Please close the underside of a robot's hood. The panel also carries two circuit boards and lets light down onto the work. Datum: centre line x, casing front y = 0, panel underside z = 0.

Hood: inner walls at x = ±89.2; front wall at y = 3 out to x = ±71.5, then slanting back to y = 12.9 at the side walls, and leaning back 29° as it rises. Rear wall at y = 160. Four M3 inserts face down at (±83, 45) and (±83, 148), up to 0.4 mm out of place.

Above the panel: a control board on 4.2 mm press-in standoffs at (±35.5, 97.5) and (±35.5, 138.5); a lamp board on two more at (±73.5, 62), its row of lamps along y = 62; a glued diffuser, 120 x 14 mm, under the lamps.

A moving head passes 1.5 mm below, within 78 mm of the centre line. Annual need: 100.

The panel is flat and carries only two light boards, so laser-cut sheet is enough: 5052, 1.5 mm thick, anodised.

The outline follows the hood with 0.5 mm at the sides and 0.4 mm at the rear. The front corners are cut back along the slanting wall, with a few millimetres to spare because that wall leans inward above the panel.

A slot 110 x 7 mm lets the lamps shine through. The diffuser overlaps it by 5 mm at the ends and 3.5 mm along the sides, which gives the glue a land all round.

The four fixing holes are 4 mm for M3, so they accept inserts that are 0.4 mm out. Their screw heads hang below the panel, but outside the head's path. The standoff holes are drilled after cutting, since a press fit needs a rounder hole than the laser leaves.

The part in build123d (millimetres):

```python
"""Bay ceiling. Heights count from the bench, so the panel's underside, z = 0 in the brief, lies at z = 208.5 here."""

from typing import NamedTuple
from build123d import *

BACK = (0, 1, 0)
UP = (0, 0, 1)
DOWN = (0, 0, -1)
SIDES = (-1, 1)
THIN_SHEET = 1.52
BAY_TOP = 208.5
BULK_Y = 160
FACE_HALF = 71.5
SKIRT_X = (89.2, 91.2)
LIGHT_Y = 62
LIGHT_SLOT = (110, 7)
LIGHT_BOARD, DISPLAY_BOARD, DISPLAY_BOARD_Y, BOARD_T = (156, 20), (80, 50), 118, 1.6
DISPLAY_STANDOFF, LIGHT_STANDOFF = 8, 20
MAIN_BOARD, MAIN_BOARD_Z, MAIN_STANDOFF = (62, 160), 168, 12


class Screws(NamedTuple):
    """Like screws: the way they are driven, the thickness they pass before their thread, and where their heads seat."""
    spec: str
    way: tuple
    grip: float
    at: list

    @property
    def d(self):
        return float(self.spec.split("M")[1].split("x")[0])

    @property
    def length(self):
        return float(self.spec.split("x")[1])


def level(z):
    """Sketch plane at height z: x, y. It extrudes upward."""
    return Plane.XY.offset(z)


def seat(origin, normal, along):
    """A place whose z is normal and whose y is along."""
    return Plane(origin, x_dir=Vector(along).cross(Vector(normal)), z_dir=normal)


def aim(origin, way):
    """The place of a screw or tool that is driven that way."""
    return Plane(origin, z_dir=-Vector(way)).location


def screws_in(spec, place, grip, at):
    return Screws(spec, tuple(-place.z_dir), grip, at)


MAIN_BOARD_AT = seat((0, BULK_Y + MAIN_STANDOFF, MAIN_BOARD_Z), BACK, UP)
DISPLAY_BOARD_AT = seat((0, DISPLAY_BOARD_Y, BAY_TOP + DISPLAY_STANDOFF), UP, BACK)
LIGHT_BOARD_AT = seat((0, LIGHT_Y, BAY_TOP + LIGHT_STANDOFF + BOARD_T), DOWN, BACK)  # its lamps look down
MAIN_BOARD_HOLES = [(s * (MAIN_BOARD[0] / 2 - 4.5), v * (MAIN_BOARD[1] / 2 - 4.5)) for s in SIDES for v in (-1, 0, 1)]
DISPLAY_BOARD_HOLES = [(s * (DISPLAY_BOARD[0] / 2 - 4.5), v * (DISPLAY_BOARD[1] / 2 - 4.5)) for s in SIDES for v in SIDES]
LIGHT_BOARD_HOLES = [(s * (LIGHT_BOARD[0] / 2 - 4.5), 0) for s in SIDES]
CEILING_SCREWS = Screws("ISO7380 M3x6", UP, THIN_SHEET, [(s * 83, y, BAY_TOP) for s in SIDES for y in (45, 148)])
MAIN_BOARD_SCREWS, DISPLAY_BOARD_SCREWS = (
    screws_in("ISO7380 M3x6", place, BOARD_T, [tuple(place.from_local_coords((*h, BOARD_T))) for h in holes])
    for place, holes in ((MAIN_BOARD_AT, MAIN_BOARD_HOLES), (DISPLAY_BOARD_AT, DISPLAY_BOARD_HOLES)))
LIGHT_BOARD_SCREWS = Screws("ISO7380 M3x6", DOWN, BOARD_T, [tuple(LIGHT_BOARD_AT.from_local_coords(h)) for h in LIGHT_BOARD_HOLES])
WIDE_HOLE = 4  # for M3 into a printed piece, whose sizes scatter
STANDOFF_D = 4.2


def outline(*corners, mode=Mode.ADD):
    """Adds a polygon to the sketch; a corner's third number is its radius."""
    face = Face(Wire.make_polygon([c[:2] for c in corners]))
    for x, y, radius in (c for c in corners if len(c) > 2):
        face = face.fillet_2d(radius, [face.vertices().sort_by_distance((x, y, 0))[0]])
    add(face if face.normal_at().Z > 0 else -face, mode=mode)


def both_sides(*corners):
    """The corners of a right half, and their mirror images."""
    return (*corners, *((-c[0], *c[1:]) for c in reversed(corners)))


def spun(*profile):
    """A body of revolution about z, from (radius, z) corners."""
    return Solid.revolve(Face(Wire.make_polygon([(r, 0, z) for r, z in profile])), 360, Axis.Z)


def sink(points, way, *profile, mode=Mode.SUBTRACT):
    """Cuts a round form at each point, from (diameter, depth) steps."""
    tool = spun((0, -profile[0][1]), *((d / 2, -depth) for d, depth in profile if d), (0, -profile[-1][1]))
    add([tool.moved(aim(p, way)) for p in points], mode=mode)


def holes(points, way, d, depth):
    sink(points, way, (d, 0), (d, depth))


def wide_holes(screws):
    holes(screws.at, screws.way, WIDE_HOLE, screws.grip)


half = SKIRT_X[0] - 0.5
with BuildPart() as ceiling:
    with BuildSketch(level(BAY_TOP)):
        outline(*both_sides((FACE_HALF - 1, 6, 2), (half, 16, 2), (half, BULK_Y - 0.4, 2)))
        with Locations((0, LIGHT_Y)):
            SlotOverall(*LIGHT_SLOT, mode=Mode.SUBTRACT)
    extrude(amount=THIN_SHEET)
    wide_holes(CEILING_SCREWS)
    holes([(x, y, BAY_TOP) for x, y, _ in DISPLAY_BOARD_SCREWS.at + LIGHT_BOARD_SCREWS.at], UP, STANDOFF_D, THIN_SHEET)

result = ceiling.part
```
